Once a year a grease gun reaches a nipple through a slot in the base of a bench tester, 70 mm long and 25 mm wide with round ends; for the rest of the year this part closes the slot from below against dirt and fingers, since the nipple rides on a motor-driven carriage. Measured from the slot's middle, the base has M3 threads 18 mm to either side, across the slot, and 10 mm screw heads stand 48.5 mm along it and 21 mm to either side. The nipple ends 2.5 mm above the base's underside, the feet leave 20 mm to the bench, and 300 covers are needed a year.

Nothing loads this cover but a stray finger, so a flat piece of 1.5 mm sheet will do. It can stay flat because the nipple ends 2.5 mm above it. I chose 304, laser-cut from brushed sheet and deburred: it needs no coating that the yearly removal could scratch.

The plate measures 78 × 46 mm. That laps the slot by 4 mm at each end and stays 4.6 mm clear of the neighbouring screw heads. Along the sides the lap is 10.5 mm, because the screws sit there. Their 3.4 mm holes are 36 mm apart and leave 3.3 mm of metal to the edge.

Two screws are quick to take out for greasing, yet they need a tool, so the cover also serves as a fixed guard over the moving carriage.

The part in build123d (millimetres):

```python
"""Grease cover. Shuts the nipple's slot from below."""

from build123d import *

CLEAR = {3: 3.4, 4: 4.5, 5: 5.5, 6: 6.6, 8: 9}  # ISO 273 medium
SHEET = 1.5
GREASE_COVER, GREASE_COVER_R, GREASE_SCREWS = (78, 46), 4, 36

with BuildPart() as cover:
    with BuildSketch():
        RectangleRounded(*GREASE_COVER, GREASE_COVER_R)
        with GridLocations(0, GREASE_SCREWS, 1, 2):
            Circle(CLEAR[3] / 2, mode=Mode.SUBTRACT)
    extrude(amount=SHEET)

result = cover.part
```
